A roller chain runs inside an aluminium side plate, over an idler and down round a take-up wheel. When it goes slack it can jump off the idler. A fixed guard must prevent that. Datum: the idler's axis, with the take-up to the left.

- Idler: 36 mm pitch radius. The chain arrives level from the right, along its top.
- Take-up wheel: 97 mm left, 10.4 mm down, 50 mm pitch radius. It sits on a sliding block, which moves up to 20 mm further down to tighten the chain. Its rim, 45 mm in radius, starts 12.5 mm from the side plate.
- Chain: 31.75 mm pitch, side plates 14.7 mm deep at the pins and 8.4 mm midway between them; the outer ones, 1.6 mm thick, start 8.65 mm from the side plate, and the inner ones 10.4 mm from it.
- The sliding block's edge stands 57 mm left; the next track begins 46 mm right. The side plate ends 39 mm above the chain's level line.
- M6 threads for shoulder screws (8 mm shoulder, 12 mm long): 27 mm right and 57 mm up; 42 mm left and 36 mm up.
- 5 to 40 °C, no lubrication on the guard.
- Four in a machine, 160 a year.

The chain will brush this guard even when taut, and rub on it whenever it is slack, so it is acetal, which slides dry and spares the chain. A flat shape with one curved edge is routed from 12 mm sheet, without tooling.

The working edge follows the chain's own path, 7.35 mm outside its pitch line. That is half the depth of the link plates, so the chain has nowhere to lift to on the idler. At 11.8 mm thick, the guard reaches about 3.2 mm into the chain, over the whole outer plates and 1.4 mm of the inner ones, enough to catch them.

It covers the level run above the idler and turns down beside the chain towards the take-up, where a slack chain would leave first. It ends level with the idler's axis. The chain's long links meet the take-up about 15.3° before the drawn path does, so they would swing 50 × (1 − cos 15.3°) = 1.8 mm into a tip that reached 18.4 mm further down, and the guard can give way by only 0.5 mm before it jams against the sliding block. At the guard's end the links still swing out by 0.9 mm, but with their waists, which are about 3.2 mm slimmer on each side. Lowering the take-up then only draws the chain away from that end, by up to 1.9 mm. Its left edge keeps 0.5 mm from the sliding block, and its right edge 1 mm from the next track. The two holes are 9 mm for 8 mm shoulders, so the acetal can grow with heat. Under the screw heads it has 0.2 mm of play: the shoulders measure 12 mm, and the sheet is planed to 11.8 mm before it is routed. Unplaned, 12 mm sheet is often a few tenths thicker, so the screws would squeeze it. Turned over, the same piece serves the mirrored idler.

CAD program (FreeCAD, mm):

```python
"""Idler guard. The idler's axis is at x = 97, y = -175.05, and the take-up's at x = 0; y points up."""

import math
import FreeCAD as App
import Part
from FreeCAD import Vector

SHAFT = (657, -183)
CHAIN_PITCH = 31.75
CHAIN_DEPTH = 14.7
SPROCKET_TEETH = 17
SPROCKET_R = CHAIN_PITCH / 2 / math.sin(2 * math.pi / SPROCKET_TEETH)
TAKE_UP = (-76, -185.5)
TAKE_UP_R = 50
IDLER_OFF = 97
IDLER_R = 36
TRACK_W = 30
TRACK_OUT = CHAIN_DEPTH / 2
TRACK_SCREW_OFF = 21


def polar(radius, angle, centre=(0, 0)):
    return Vector(centre[0] + radius * math.cos(math.radians(angle)), centre[1] + radius * math.sin(math.radians(angle)), 0)


TOP_RUN = SHAFT[1] + SPROCKET_R


def outward(wheel, following):
    """The way that the straight run between two wheels faces."""
    (a, ra), (b, rb) = wheel, following
    return math.degrees(math.atan2(b[1] - a[1], b[0] - a[0]) - math.asin((rb - ra) / math.dist(a, b))) - 90


TRACK_HOLE = 9
GUARD_END = IDLER_OFF + 45
GUARD_T = 11.8  # planed from 12 mm sheet, for play under the heads of the 12 mm shoulder screws
SLIDE_W = 80
GUARD_SCREWS = [(GUARD_END - 18, TOP_RUN + TRACK_SCREW_OFF), (SLIDE_W / 2 + 15, TOP_RUN)]  # x counts from the middle of the take-up


def idler_guard_blank():
    """It keeps a slack chain on its idler."""
    idler = (IDLER_OFF, TOP_RUN - IDLER_R)
    radius = IDLER_R + TRACK_OUT
    angle = outward((idler, IDLER_R), ((0, TAKE_UP[1]), -TAKE_UP_R)) % 360
    start, middle, end = [polar(radius, a, idler) for a in (90, (90 + angle) / 2, angle)]
    x0, x1 = SLIDE_W / 2 + 0.5, GUARD_END
    y0, y1 = idler[1], TOP_RUN + TRACK_W  # further down, the links swing out as they meet the take-up
    sides = Part.makePolygon([
        end,
        Vector(idler[0] + radius / math.cos(math.radians(angle)), y0, 0),
        Vector(x0, y0, 0),
        Vector(x0, y1, 0),
        Vector(x1, y1, 0),
        Vector(x1, start.y, 0),
        start,
    ])
    return Part.Face(Part.Wire([Part.Arc(start, middle, end).toShape()] + sides.Edges))


result = idler_guard_blank().extrude(Vector(0, 0, GUARD_T))
for x, y in GUARD_SCREWS:
    result = result.cut(Part.makeCylinder(TRACK_HOLE / 2, GUARD_T + 2, Vector(x, y, -1)))
Part.show(result)
```
